In a screw terminal this part is lifted by the screw and squeezes the wire against a fixed contact plate. 600,000 are needed a year.
- Datum: screw axis, and the plate's front face as z 0; the wire comes in from +y, behind the plate.
- Plate: 4.3 mm wide, 1.21 mm thick, running through the part along y.
- Screw: M3 x 10, its tip on the plate, tightened to 0.5 N m, about 1,100 N. It turns but doesn't advance.
- Wires: 0.6 mm bell wire to 4 mm². Open, 4 mm must be free behind the plate.
- Pocket: at its rim, z 12.6, 7.1 mm across, 5.7 mm along y; towards the wire a slot 3.55 mm wide reaches y 4.3. Going back, these walls close in by 0.5° a side. A rib at z -6.12 stops the open part.
- When partly raised, it must not let a wire slip in underneath.
- Indoor air, decades without retightening.

The screw stays put, so the cage has to be the nut. I fold it from one steel strip, 0.91 mm thick and blanked to 5 mm wide, with a tab at one edge for the apron, which suits a multi-slide machine at this number. With the tab, the blank takes strip about 9.5 mm wide.

The strip's ends lap at the roof. The M3 thread runs through both layers, 1.8 mm or 3.6 pitches, and the screw locks the lap so that the frame can't open.

The frame is 6.5 mm wide outside, so the pocket stops it from turning, and 4.7 mm inside, which clears the plate. The two sides carry 1,100 / (2 x 0.91 x 5) = 120 MPa in pull, and bend with the floor. The floor is the weak place: as a fixed beam, 1,100 x 4.7 / 8 / 0.69 mm³ = 940 MPa. But the sides are as thin as the floor and give at its ends, so the true stress lies between that and a freely supported beam's, 1,100 x 4.7 / 4 / 0.69 mm³ = 1,870 MPa. Hence the steel is case-hardened, and the torque needs a test. Zinc guards against rust. Hydrogen from the plating can crack hardened steel under lasting load, so the cages are baked at about 200 °C straight after it.

An apron 2.8 mm wide hangs from the floor and shuts the opening behind it as it rises. The slot is at most 3.3 mm wide there, which leaves 0.5 mm beside the apron, too little for the bell wire.

CAD program (CadQuery, mm):

```python
"""Terminal cage. The thread runs through both layers of the roof, so that the screw locks the lap."""

import cadquery as cq

screw_d = 3
screw_l = 10
cage_w, cage_l, cage_t, cage_r, cage_lap_gap = 6.5, 5, 0.91, 0.5, 0.02
cage_gap = 0.4
apron_w = 2.8
apron_l = 4.4
strip = 1.21
mouth = 4
cage_floor, cage_top = -strip - mouth, cage_gap + 2 * cage_t + cage_lap_gap


def cage_strap():
    """A strip folded into a frame, its ends lapped at the roof; the contact plate's front face is z = 0."""
    x, r = cage_w / 2, cage_r + cage_t  # outer half width and outer bend radius
    inner_x, bottom = x - cage_t, cage_floor - cage_t
    lap_end = x - cage_t / 2
    cage = (
        cq.Workplane("XZ")
        # outside of the strip, from the end of the upper roof layer
        .moveTo(lap_end, cage_top)
        .lineTo(r - x, cage_top)
        .tangentArcPoint((-r, -r))
        .lineTo(-x, bottom + r)
        .tangentArcPoint((r, -r))
        .lineTo(x - r, bottom)
        .tangentArcPoint((r, r))
        .lineTo(x, cage_gap + cage_t - r)
        .tangentArcPoint((-r, r))
        .lineTo(r - x, cage_gap + cage_t)
        # and back along its inside
        .lineTo(r - x, cage_gap)
        .lineTo(inner_x - cage_r, cage_gap)
        .tangentArcPoint((cage_r, -cage_r))
        .lineTo(inner_x, cage_floor + cage_r)
        .tangentArcPoint((-cage_r, -cage_r))
        .lineTo(cage_r - inner_x, cage_floor)
        .tangentArcPoint((-cage_r, cage_r))
        .lineTo(-inner_x, cage_top - cage_t - cage_r)
        .tangentArcPoint((cage_r, cage_r))
        .lineTo(lap_end, cage_top - cage_t)
        .close()
        .extrude(cage_l / 2, both=True)
    )
    # an apron shuts the mouth behind the rising floor
    apron = (
        cq.Workplane("YZ")
        .moveTo(0, cage_floor)
        .lineTo(cage_l / 2, cage_floor)
        .tangentArcPoint((r, -r))
        .lineTo(cage_l / 2 + r, cage_floor - apron_l)
        .lineTo(cage_l / 2 + cage_r, cage_floor - apron_l)
        .lineTo(cage_l / 2 + cage_r, bottom - cage_r)
        .tangentArcPoint((-cage_r, cage_r))
        .lineTo(0, bottom)
        .close()
        .extrude(apron_w / 2, both=True)
    )
    return cage.union(apron)


screw = cq.Workplane("XY").circle(screw_d / 2).extrude(screw_l)

result = cage_strap().cut(screw)
```
